Hinge pin for the finger joints of a prosthetic hand, the same at knuckle and middle joint.

Measured from the outside of the near cheek: the finger's two aluminium cheeks are 2.1 mm thick and 14 mm over their outsides, with 3.00 mm holes. Between them a block carries two bronze bushes with 3.00 mm bores, 9.7 mm over their flanges.

The pin must turn in the bushes and never in the aluminium. It goes in from one side and must not work out of either. Anything outside the cheeks stays within 2 mm of them, as the next finger is close, and the near side is in view.

A knock loads the block with about 1,030 N across the pin. The joint swings by up to 90° with every grip, greased at assembly and open to dust and sweat. We need 1,600 a year.

Wear and sweat call for a hard stainless pin: 420, turned from bar, tempered tough at 34 HRC and ground.

The first 1.9 mm under the head is 3.015 mm and presses into the near cheek, so the pin can't turn there. The rest is 2.97 mm and runs with 0.03 mm of play in the bushes. It also slides through the far cheek without force.

A 5 mm head, 0.8 mm high, stops it on the near side. At the far end an M2 thread, 4.8 mm deep, takes a screw whose head holds that side. A 1.5 mm hexagon socket in the pin's head holds it while the screw is tightened.

The thread leaves only 0.48 mm of wall, and it reaches past the far cheek's inner face, where the pin is sheared: 515 N / 3.8 mm² = 136 MPa. Hardened steel bears that, and the screw itself only retains.

CAD program (build123d, mm):

```python
"""Pivot pin. Pressed into the near cheek, so that it turns in the bushes only."""

import math
from build123d import *

RUN = 0.03
FINGER_WIDTH = 14
PIVOT_D = 3
PIVOT_HEAD = (5, 0.8)
PIVOT_SEAT, PIVOT_PRESS, PIVOT_SOCKET = 1.9, 0.015, (1.5, 1.2)  # length and grip in the cheek; size and depth of the hexagon in the head
PIVOT_THREAD = (4.8, 6)
CUT = Mode.SUBTRACT
FLIP = Rot(180, 0, 0)


def polar(radius, angle):
    return radius * math.cos(math.radians(angle)), radius * math.sin(math.radians(angle))


def turned(*profile, at=Location(), mode=Mode.ADD):
    """Revolves a profile of (diameter, z) about the z of a frame."""
    section = Face(Wire.make_polygon([(d / 2, 0, z) for d, z in profile]))
    add(at * Solid.revolve(section, 360, Axis.Z), mode=mode)


def tapped(d, core, depth, drilled, at):
    """A blind tapped hole with the drill's point, down from a frame's origin."""
    turned((0, 0), (d, 0), (d, -depth), (core, -depth), (core, -drilled), (0, -drilled - 0.18 * core), at=at, mode=CUT)


def hex_socket(flats, top, depth):
    extrude(Face(Wire.make_polygon([(*polar(flats / math.sqrt(3), 60 * k), top) for k in range(6)])), -depth, mode=CUT)


(head, high), seat, d, end = PIVOT_HEAD, PIVOT_D + PIVOT_PRESS, PIVOT_D - RUN, -FINGER_WIDTH
with BuildPart() as pin:
    turned((0, high), (head - 0.8, high), (head, high - 0.4), (head, 0), (seat, 0), (seat, -PIVOT_SEAT), (d, -PIVOT_SEAT - 0.2), (d, end + 0.1), (d - 0.2, end), (0, end))
    tapped(2, 1.6, *PIVOT_THREAD, Pos(0, 0, end) * FLIP)
    key, deep = PIVOT_SOCKET
    turned((0, high), (key, high), (key, high - deep - 0.3), (0, high - deep - 0.3 - 0.3 * key), mode=CUT)
    hex_socket(key + RUN, high, deep)

result = pin.part
```
